Lens for the signal light at the right front corner of a sweeping robot. People should see an even bar of light from the front and the side, not single points.

- It fills a notch in the rim of the top cover, a curved plastic skin 3 mm thick. From the lens's centre, the notch reaches 64 to each side and 7.8 up, with 7 mm corner rounds. It is open at the bottom, where the rim ends 8 below the centre, and its ends lean by 4°.
- A row of LEDs stands on a flat board, 20 to 40 mm inside the curved skin.
- It is fitted from inside the cover, before the cover goes on, with no visible fastener.
- Dry, dusty halls; hands and cloths wipe over it.

To spread points of light into a bar, the lens is moulded in opal polycarbonate, and the 20 mm or more in front of the LEDs lets their cones overlap before they reach it.

The outer face follows the cover's curve and stands 0.5 mm proud. The visible body tapers by 0.7 degrees, so it pushes in from inside and leaves the mould. Its ends lean by 4° with the notch's, and its lower corners have rounds of only 1 mm, so the gap at each end stays about 0.6 mm down to the last millimetre. With upright ends and 7 mm rounds at all four corners, the gap would grow from 0.6 mm at mid-height to 8 mm at the bottom edge. The thin flange would lie bare there, let light through and gather dust. The pocket follows the body's outline, which keeps the rim about 2.5 mm wide.

Behind the skin a 1.2 mm flange, 138 long, laps the cover by about 5 mm at each end and 3 above. It is bonded there with a 0.1 mm joint. Below the notch there is no cover to bond to, so the flange stops with the lens.

A pocket, about 123 × 9.8, hollows the back and leaves a front wall of 2 mm. Without it the body would be nearly 5 mm thick, which would dim the light and leave sink marks on the face.

The model, in build123d:

```python
"""Corner light right, in the robot's axes: the nose points to -y, +x is the robot's left, and z = 0 is the floor.

The lens's centre is at y = -204, z = 422. The left lens is drawn first, and then mirrored.
"""

from functools import cache
from build123d import *

WALL = 3
SEAM = 0.6
BOND = 0.1
DECK_Z = 457
LAMP_Y, LAMP_Z, LAMP_L, LAMP_H = -204, 422, 128, 15
SHUT_OFF = 4  # the lean of the notch's ends
DECK_CAGE = [
    (0, [(25, -355, 400), (62, -354, 400), (105, -343, 400), (140, -338, 400), (186, -324, 400), (223, -299, 400), (245, -263, 400), (254, -220, 400), (261, -160, 400), (265, -90, 400), (265, 200, 400)]),
    (3, [(25, -352, 445), (62, -351, 445), (105, -342, 421), (140, -337, 420), (185, -323, 420), (222, -298, 420), (244, -262, 422), (253, -220, 424), (259, -160, 426), (263, -90, 426), (263, 200, 426)]),
    (22, [(25, -318, 455), (60, -316, 455), (102, -310, 453), (135, -305, 453), (172, -294, 453), (201, -273, 453), (220, -246, 453), (229, -212, 453), (236, -160, 454), (244, -90, 456), (244, 180, 456)]),
    (0, [(20, -258, DECK_Z), (50, -257, DECK_Z), (85, -254, DECK_Z), (112, -250, DECK_Z), (140, -243, DECK_Z), (162, -230, DECK_Z), (178, -212, DECK_Z), (188, -188, DECK_Z), (196, -150, DECK_Z), (204, -90, DECK_Z), (204, 140, DECK_Z)]),
]


def side(x):
    """The plane at x, drawn in y and z."""
    return Plane.YZ.offset(x)


def both(half):
    """Corners on +x, and their mirror images."""
    return [*half, *[(-c[0], *c[1:]) for c in reversed(half)]]


def pad(w, h, r=0, at=(0, 0)):
    with BuildSketch() as sketch:
        with Locations(at):
            RectangleRounded(w, h, r) if r else Rectangle(w, h)
    return sketch.sketch


def prism(sketch, amount, taper=0):
    with BuildPart() as part:
        extrude(sketch, amount, taper=taper)
    return part.part


def inset(rings, depth):
    """A cage moved inward, square to its faces; its end rings stay level."""
    moved = []
    for i, ring in enumerate(rings):
        moved.append([])
        for j, p in enumerate(ring):
            ups = [rings[k + 1][j] - rings[k][j] for k in (i - 1, i) if 0 <= k < len(rings) - 1]
            normals = [t.cross(u).normalized() for t in (p - ring[j - 1], ring[(j + 1) % len(ring)] - p) for u in ups]
            mean = sum(normals, Vector()) / len(normals)
            q = p - mean * (depth / mean.dot(mean))
            moved[-1].append(q if len(ups) == 2 else Vector(q.X, q.Y, p.Z - depth))
    return moved


def skin(cage, depth=0):
    """The smooth solid inside a cage, less depth all round: tangent patches round each ring, and a blend across it."""
    rings = inset([[Vector(p) for p in both(half)] for _, half in cage], depth)
    strips, last = [], rings[0]
    for (blend, _), below, ring, above in zip(cage[1:], rings, rings[1:], rings[2:]):
        start, end = ([p + (q - p).normalized() * blend for p, q in zip(ring, other)] for other in (below, above))
        strips += [[last, start], [start, ring, end]]
        last = end
    strips.append([last, rings[-1]])

    def spans(ring):
        return [[(ring[j - 1] + p) / 2, p, (p + ring[(j + 1) % len(ring)]) / 2] for j, p in enumerate(ring)]

    patches = [Face.make_bezier_surface(list(net)) for strip in strips for net in zip(*map(spans, strip))]
    ends = [Face(Wire([Edge.make_bezier(*span) for span in spans(ring)])) for ring in (rings[0], rings[-1])]
    return Solid(Shell(patches + ends))


@cache
def crown(depth=0):
    return skin(DECK_CAGE, depth)


def lamp_outline(w, h, r, low_r):
    """It follows the notch: w long at the bottom, with leaning ends, and smaller rounds below than above."""
    with BuildSketch() as sketch:
        with Locations((LAMP_Y, LAMP_Z)):
            Trapezoid(w, h, 90 - SHUT_OFF)
        fillet(sketch.vertices().sort_by(Axis.Y)[-2:], r)
        fillet(sketch.vertices().sort_by(Axis.Y)[:2], low_r)
    return sketch.sketch


@cache
def make_corner_light_left():
    with BuildPart() as pocket:
        extrude(side(220) * lamp_outline(LAMP_L - 3.8, LAMP_H - 4.5, 4.8, 2.5), 60, taper=0.7)
        add(crown(WALL / 2), mode=Mode.INTERSECT)
        fillet(pocket.edges(Select.NEW), 1)
    with BuildPart() as part:
        add(prism(side(220) * lamp_outline(LAMP_L + 1.7, LAMP_H + SEAM, 7.3, 1.4), 60, 0.7) & crown(-0.5))  # the taper brings the lower rounds to 1 at the skin
        add(prism(side(200) * pad(LAMP_L + 10, LAMP_H + 3, 2, (LAMP_Y, LAMP_Z + 2)), 100) & crown(WALL + BOND))  # bonding flange
        add(crown(WALL + 1.3), mode=Mode.SUBTRACT)
        add(pocket.part, mode=Mode.SUBTRACT)
    return part.part


piece = make_corner_light_left()
about = Plane.YZ

with BuildPart() as part:
    add(piece)
    mirror(about=about, mode=Mode.REPLACE)

result = part.part
```
